Cross member for the head and foot of a folding bed frame: the same part at both ends, 2,000 a year. Measure from its middle, and heights from the rear of the front panels.

The side rails' inner faces are at ±715. It meets them through 6 mm steel plates, at least 50 mm high, that are fixed to its ends. The centre rail joins its inner flank with an end plate and M8 bolts at ±38, height 25; the bolts are driven from outside the frame. Two mattress guards stand on it, bent from 12 mm steel tube, with their feet at ±200 and ±500.

When two people sit at the middle of the bed's end, the centre rail brings 1,800 N onto this part. The mattress begins at height 59 and its end is 6 mm inward of the rail's middle plane.

The load is a point force at mid-span: 1,800 N × 1.43 m / 4 = 643 N·m. I choose S355 tube, 50 x 25 x 2, sawn to 1,418 mm so that it fits between the two welded plates.

The guards' feet pass through 12.2 mm holes in both the lower and the upper wall. Welded at two levels, they are held against tipping. Those holes cut the walls that carry the bending, so the section at ±200 decides: 463 N·m there gives about 205 MPa, against a yield of 355.

The bolts for the centre rail sit at half height, where holes cost little strength. They clamp the inner wall through 9 mm holes, and heads and key enter through 15 mm holes in the outer wall. After welding, the rail is powder coated with its plates and guards.

CAD program (OpenSCAD, mm):

```openscad
// End rail.

$fn = 96;

WIDTH = 1560;
BOARD = 18;
INSIDE = WIDTH / 2 - BOARD;
PLATE_T = 10;
ARM_T = 10;
BUSH_FLANGE = 1.5;
ARM_GAP = 0.5;
WELD_PLAY = 0.2;
PLATE_X = INSIDE - PLATE_T;
ARM_X = PLATE_X - ARM_GAP - BUSH_FLANGE - ARM_T;
RAIL_W = 25;
RAIL_H = 50;
RAIL_WALL = 2;
RAIL_R = 4;
TAB_T = 6;
CENTRE_BOLT = 38;
BOLT_HOLE = 9;
BOLT_ACCESS = 15;
GUARD_D = 12;
GUARD_W = 300;
GUARD_X = 350;
RAIL_IN = ARM_X - RAIL_W;
END_RAIL_L = 2 * (RAIL_IN - TAB_T);
BOTH = [-1, 1];  // left and right

module rounded_rect(width, height, r) {
    offset(r = r)
        square([width - 2 * r, height - 2 * r], center = true);
}

module rail(length, width = RAIL_W) {
    translate([0, 0, RAIL_H / 2])
        rotate([90, 0, 90])
            linear_extrude(height = length, center = true)
                difference() {
                    rounded_rect(width, RAIL_H, RAIL_R);
                    rounded_rect(width - 2 * RAIL_WALL, RAIL_H - 2 * RAIL_WALL,
                                 RAIL_R - RAIL_WALL);
                }
}

// flank: 1 for the +Y wall, -1 for the -Y wall
module flank_holes(flank, us, d) {
    for (u = us)
        translate([u, 0, RAIL_H / 2])
            rotate([-90 * flank, 0, 0])
                cylinder(d = d, h = RAIL_W);
}

bolts = [for (s = BOTH) s * CENTRE_BOLT];
guards = [for (s = BOTH, k = BOTH) s * GUARD_X + k * GUARD_W / 2];

difference() {
    rail(END_RAIL_L);

    flank_holes(1, bolts, BOLT_HOLE);
    flank_holes(-1, bolts, BOLT_ACCESS);

    // the guards are welded in both walls
    for (x = guards)
        translate([x, 0, 0])
            cylinder(d = GUARD_D + WELD_PLAY, h = 4 * RAIL_H, center = true);
}
```
